Design the plate that closes a wafer elevator's column and steadies the head of its ball screw. Positions are (x, y) from the screw's axis, y to the rear; heights are from the column's top.

The column offers M5 threads at (±45, −26.5) and (±64, 15). Its front is at y −34, its sides at x ±70, its 1 mm rear cover at y 35. The screw's foot is fixed, so its head must be movable 0.8 mm each way to set it parallel to the rails.

The 12 mm screw carries an 8 × 22 × 7 ball bearing, top face at 11.5 mm. It must float: it may stand 1 mm lower, and warmth moves it. A 12 mm circlip goes on above it from the side.

A brake, 48 mm across with a 13.4 mm bore, sits at 12 mm: three M3 on a 42 mm circle, at 30°, 150° and 270°. Its dust cap takes four M3 on 58 mm, at 45° to the axes. Below, two bumpers with M4 studs at (±20, 0) take (530 − 75) / 2 = 228 N each. Yearly need: 150.

Setting the screw parallel decides how this plate is held. It has no dowels. Its four M5 screws pass through 6.6 mm holes under washers, so it shifts 0.8 mm each way before they are tightened.

The bearing's 22 mm seat is 9 mm deep for a 7 mm bearing. That leaves 0.5 mm above it and 1.5 mm below, so a bearing standing 1 mm low still floats. Under the seat a 3 mm lip has an 18 mm bore, which clears the screw by 3 mm all round. A recess 34 mm wide and 1.5 mm deep gives the circlip room to slide in sideways.

The plate is 12 mm thick, as the brake's height requires, and that also gives the brake, cap and bumpers through threads. It measures 140 × 71 mm and ends 1 mm behind the rear cover. I mill it from 6061-T6, with the seat and the wide holes cut from the top, and anodise it.

The model, in CadQuery:

```python
"""Top plate. Carries the floating bearing and the brake. It has no dowels: it is shifted until the screw stands parallel to the rails."""

import cadquery as cq

SIDES = (-1, 1)
edge_break = 0.5
corner_r = 2
column_y = 71
column_t = 15
column_back = column_y + column_t
column_rib_x, column_rib_t, column_rib_d = 64, 12, 54
column_side, rear_y = column_rib_x + column_rib_t / 2, column_back + column_rib_d
top_plate_t, top_plate_eave = 12, 2  # it overhangs the rear cover
top_plate_float = 0.8  # each way on its screws, to set the ball screw parallel to the rails
column_mid = column_y + column_t / 2
top_screw_x, top_screw_y = 45, 120
top_screw_m, brake_screw_m, dust_cap_screw_m = 5, 3, 3
bumper_m = 4
upper_bumper_x = 20
axis_y = 105
screw_bearing = (8, 22, 7, 12.5)
lip_bore = 18
bearing_float, bearing_sink = 0.5, 1.5  # room over and under the upper bearing, which stands lower on a narrow fixed pair or in a warm column
floating_seat = screw_bearing[2] + bearing_float + bearing_sink
clip_recess_d, clip_recess_h = 34, 1.5  # lets the circlip in from the side
brake_circle = 42
dust_cap_circle = 58

front, back = column_y - axis_y, rear_y + top_plate_eave - axis_y
top_screws = [(s * x, y - axis_y) for s in SIDES for x, y in ((top_screw_x, column_mid), (column_rib_x, top_screw_y))]
recess_z = top_plate_t - clip_recess_h
mouth_r = screw_bearing[1] / 2 + 1

part = (
    cq.Workplane("XY")
    .box(2 * column_side, back - front, top_plate_t, centered=(True, False, False))
    .translate((0, front, 0))
    .edges("|Z")
    .fillet(corner_r)
)

# H7, for the floating 608
part = part.faces(">Z").workplane(origin=(0, 0, 0)).cboreHole(lip_bore, screw_bearing[1], floating_seat)
part = part.faces(">Z").workplane(origin=(0, 0, 0)).hole(clip_recess_d, clip_recess_h)
part = part.edges(
    cq.selectors.BoxSelector(
        (-mouth_r, -mouth_r, recess_z - 0.2), (mouth_r, mouth_r, recess_z + 0.2), boundingbox=True
    )
).chamfer(edge_break)

# Top plate screws
part = (
    part.faces(">Z")
    .workplane(origin=(0, 0, 0))
    .pushPoints(top_screws)
    .hole(top_screw_m + 2 * top_plate_float)
)

# Brake screws
part = (
    part.faces(">Z")
    .workplane(origin=(0, 0, 0))
    .polarArray(brake_circle / 2, 30, 360, 3)
    .hole(brake_screw_m)
)

# Dust cap screws
part = (
    part.faces(">Z")
    .workplane(origin=(0, 0, 0))
    .polarArray(dust_cap_circle / 2, 45, 360, 4)
    .hole(dust_cap_screw_m)
)

# Upper bumpers
part = (
    part.faces(">Z")
    .workplane(origin=(0, 0, 0))
    .pushPoints([(s * upper_bumper_x, 0) for s in SIDES])
    .hole(bumper_m)
)

result = part
```
